Two belt stages in a robot's arm meet on a short upright shaft. From the lower face of its first pulley, that pulley takes up 0 to 12 mm and a toothed pinion 12 to 33 mm, both with 8 mm bores and 2 mm keyways. Two ball bearings, 10 × 22 × 6 mm, sit at 35 to 41 and 52 to 58 mm, with a spacer between their outer rings only. The peak torque is 3 N m. The pinion's belt then pulls with 349 N at 23.5 mm, and the pulley's belt with 105 N the other way at 6 mm. The shaft turns back and forth all day under belts that always pull from the same sides, and the bearings' inner rings must not creep on it. 400 shafts a year.

Both pulleys hang below the bearings, so the shaft steps up from 8 to 10 mm, with a 13 mm collar between that locates the pinion on one side and the first bearing on the other. I turn it from C45 and cut two key seats, 10 mm long and 1.2 mm deep.

With the key seats taken off, about 6.8 mm of sound core carries 3 N m at 49 MPa. Bending beside the collar, from the pinion's belt alone, is 349 × 9.5 = 3.3 N m or 66 MPa on 8 mm. C45 bears both.

The pulley seat is 32.8 mm long for 33 mm of pulleys, so a washer on the M3 end screw clamps them. At the other end the journal is 0.1 mm longer than the bearing stack, so the washer there can't squeeze inner rings that have no spacer. A k6 press fit stops them from creeping.

The model, in CadQuery:

```python
"""Countershaft. z = 0 is its lower end, 0.2 mm above the lower face of the first pulley, and +z is up."""

import cadquery as cq

PITCH = {3: 0.5, 4: 0.7, 5: 0.8, 6: 1, 8: 1.25, 12: 1, 16: 1.5, 25: 1.5}
SLIP = 0.04  # half of it is taken off the pulley seat, as its play in the 8 mm bores

SMALL_KEY = (2, 10, 1.2, 1)
COUNTER_D, COUNTER_PULLEY_W, COUNTER_PINION_W, COUNTER_BEARING = 8, 12, 21, (10, 22, 6, 13.8)
JOURNAL_PRESS = 0.01  # the journal is k6 to ISO 286 under the turning inner rings, and is drawn at its upper limit
COUNTERSHAFT = [(COUNTER_D - SLIP / 2, COUNTER_PULLEY_W + COUNTER_PINION_W - 0.2), (13, 2), (COUNTER_BEARING[0] + JOURNAL_PRESS, 23.1)]  # steps (d, length), from z = 0 up
EDGE = 0.3
COUNTER_KEYS_AT = (6.1, 23)
THREAD_D, THREAD_DEPTH = 3, 10


def core_depth(d, depth):
    """How deep the tapping drill goes under a blind thread."""
    return depth + 2 * PITCH[d]


(seat_d, seat_l), (collar_d, collar_l), (journal_d, journal_l) = COUNTERSHAFT

shaft = (
    cq.Workplane("XY")
    .circle(seat_d / 2)
    .extrude(seat_l)
    .faces(">Z")
    .workplane()
    .circle(collar_d / 2)
    .extrude(collar_l)
    .faces(">Z")
    .workplane()
    .circle(journal_d / 2)
    .extrude(journal_l)
    .edges(cq.selectors.RadiusNthSelector(-1))
    .chamfer(EDGE)
    .edges("<Z or >Z")
    .chamfer(EDGE)
)

key_seats = (
    cq.Workplane("YZ", origin=(COUNTER_D / 2 - SMALL_KEY[2], 0, 0))
    .pushPoints([(0, z) for z in COUNTER_KEYS_AT])
    .slot2D(SMALL_KEY[1], SMALL_KEY[0], 90)
    .extrude(SMALL_KEY[0])
)
shaft = shaft.cut(key_seats)

for end in ("<Z", ">Z"):
    shaft = shaft.faces(end).workplane(origin=(0, 0, 0)).hole(THREAD_D, THREAD_DEPTH)
    shaft = (
        shaft.faces(end)
        .workplane(origin=(0, 0, 0))
        .hole(THREAD_D - PITCH[THREAD_D], core_depth(THREAD_D, THREAD_DEPTH))
    )

result = shaft
```
